The hopper of a plastics shredder tilts back for cleaning on two lugs. A cross member behind the cutting chamber has to carry these lugs and tie the machine's two rear walls together.

- Rear walls: inner faces 1,350 apart.
- Lugs: they stand on the member's top, with their middles 625 to each side of the centre. Each foot is 40 wide and 108 long from front to back.
- The hopper's pivot lies 230 above the feet and 105 behind their middle.
- Worst load: the tilting jack gives at most 25 kN, 205 outside the left lug. That lug then pulls up with at most 25 × 1,455/1,250 = 29 kN.
- Cables are tied along the rear face and the underside.
- The hopper's earth strap needs an M8 thread on top, 150 left of the centre.
- Indoors, dusty. 40 machines a year, one in each.

The lug's pull acts 105 behind the member's middle, so it twists the member more than it bends it: the lugs stand close to the walls. Twisting calls for a closed section, and a length of S355 square tube, sawn to 1,350, gives one without any forming.

The size follows from the lugs' feet. A cold-formed tube 140 square with 8 mm walls has outer corners of radius 16 to 24. At 16, as drawn, they leave a flat of 140 − 32 = 108, just the length of a foot. At 24 the flat is only 92, and each end of the foot stands 8 over the rounding, with a gap of 24 − √(24² − 8²) = 1.4 that the weld must fill. On a smaller tube with the same corners the welds would run further over the rounding.

The torque is at most 29 kN × 0.105 m = 3.0 kN m. Spread round the wall, that is 3,000,000/(2 × 132² × 8) = 11 MPa, so strength is no concern.

The flat rear face and underside take the cable supports. The only machining is the M8 thread for the earth strap, tapped through the top wall.

The model, in build123d:

```python
"""Pivot beam."""

from build123d import *

HALF = 675  # half the chamber's width
PIVOT_BEAM_SIZE = 140
TUBE_WALL = 8
BEAM_EARTH = Pos(-150, 20, PIVOT_BEAM_SIZE / 2)
HIGH = (Align.CENTER, Align.CENTER, Align.MAX)
CUT = Mode.SUBTRACT


def drill(places, d, depth, start=0):
    """Holes down the z of each place, from start to depth under it."""
    with Locations(*[place * Pos(0, 0, -start) for place in places]):
        Cylinder(d / 2, depth - start, align=HIGH, mode=CUT)


def square_tube(size, half_length):
    with BuildPart() as part:
        with BuildSketch(Plane.YZ):
            RectangleRounded(size, size, 2 * TUBE_WALL)
            RectangleRounded(size - 2 * TUBE_WALL, size - 2 * TUBE_WALL, TUBE_WALL, mode=CUT)
        extrude(amount=half_length, both=True)
    return part.part


with BuildPart() as part:
    add(square_tube(PIVOT_BEAM_SIZE, HALF))
    drill([BEAM_EARTH], 8, TUBE_WALL)

result = part.part
```
